The thumb of a prosthetic hand is pulled by a small hydraulic cylinder. Please design the piece that guides its rod and closes the end where the rod comes out.

Measure from the cylinder's outer end face, z = 0, inward. The end wall is 1.5 mm thick with a 5.85 mm hole. Behind it the bore is 9.85 mm to z = 2.0, then 10.0 mm to z = 5.4, and opens to 11 mm by z = 6.6. The piece goes in from the far end. An oil port opens at z = 9, so stay below z = 8.

The stainless rod is 3.96 mm across. Pulled right in, its end stands at z = 3.5. At the other end of the stroke the piston's 5.5 mm collar stops on your inner face. Oil is at 78 bar, 125 at most. O-rings of 1 mm cord are in stock. We need 100 a year.

Oil pushes the gland outward with 66 mm² × 12.5 MPa = 825 N, so it needs no fastening: its shoulder rests on the end wall, and a 5.7 mm nose fills the hole. A cone from 9.2 to 9.96 mm behind the shoulder clears the narrower corner of the bore.

It is turned from phosphor bronze, which runs well on a stainless rod. The reamed 4 mm bore leaves the rod 0.04 mm.

The rod's seal sits in a 5.7 mm groove from z = 4.5 to 5.8, so the rod's end, at 3.5, never leaves it. The outer seal's groove runs from 3.0 to 4.3, within the true 10 mm bore. Side by side, the two grooves leave over 2 mm of radial wall at each, and 1.36 mm only between their nearest corners; one above the other they would leave 1.35 mm over their whole width. The inner face, at z = 7, is the piston's stop, and its bore is countersunk to 4.6 mm to lead the rod in.

The model, in FreeCAD:

```python
"""Thumb gland."""

import FreeCAD as App
import Part
from FreeCAD import Vector

Z = Vector(0, 0, 1)
RING_GROOVE = 1.3  # width for an O-ring of 1 mm cord
STILL, SLIDING = 0.8, 0.87  # room for that cord where it stands still and where it slides
ROD_D = 4
GLAND_L = 7
GLAND_BORE = 10
THUMB_WALL = 1.5  # the thumb's gland goes in from the wrist, against this wall
ROD_SEAL = (4.5, RING_GROOVE, ROD_D - 0.04 + 2 * SLIDING)  # groove inside the glands, from the cylinder's mouth

edge = 0.3
sink = 4.6
collar = 5.7 / 2
front = THUMB_WALL + 0.7
r = (GLAND_BORE - 0.04) / 2
root = GLAND_BORE / 2 - STILL
groove = front + 0.8
bore = ROD_D / 2
seal_z, seal_width, seal_d = ROD_SEAL

# (radius, z) up the outside and back down the bore
half_section = [
    (bore, 0),
    (collar - edge, 0),
    (collar, edge),
    (collar, THUMB_WALL),
    ((GLAND_BORE - 0.8) / 2, THUMB_WALL),
    (r, front),
    # O-ring groove
    (r, groove),
    (root, groove),
    (root, groove + RING_GROOVE),
    (r, groove + RING_GROOVE),
    (r, GLAND_L - edge),
    (r - edge, GLAND_L),
    (sink / 2, GLAND_L),
    (bore, GLAND_L - (sink - ROD_D) / 2),
    # rod seal
    (bore, seal_z + seal_width),
    (seal_d / 2, seal_z + seal_width),
    (seal_d / 2, seal_z),
    (bore, seal_z),
]

points = [Vector(x, 0, z) for x, z in half_section]
face = Part.Face(Part.makePolygon(points + points[:1]))
result = Part.makeSolid(face.revolve(Vector(0, 0, 0), Z, 360)) if False else face.revolve(Vector(0, 0, 0), Z, 360)
Part.show(result)
```
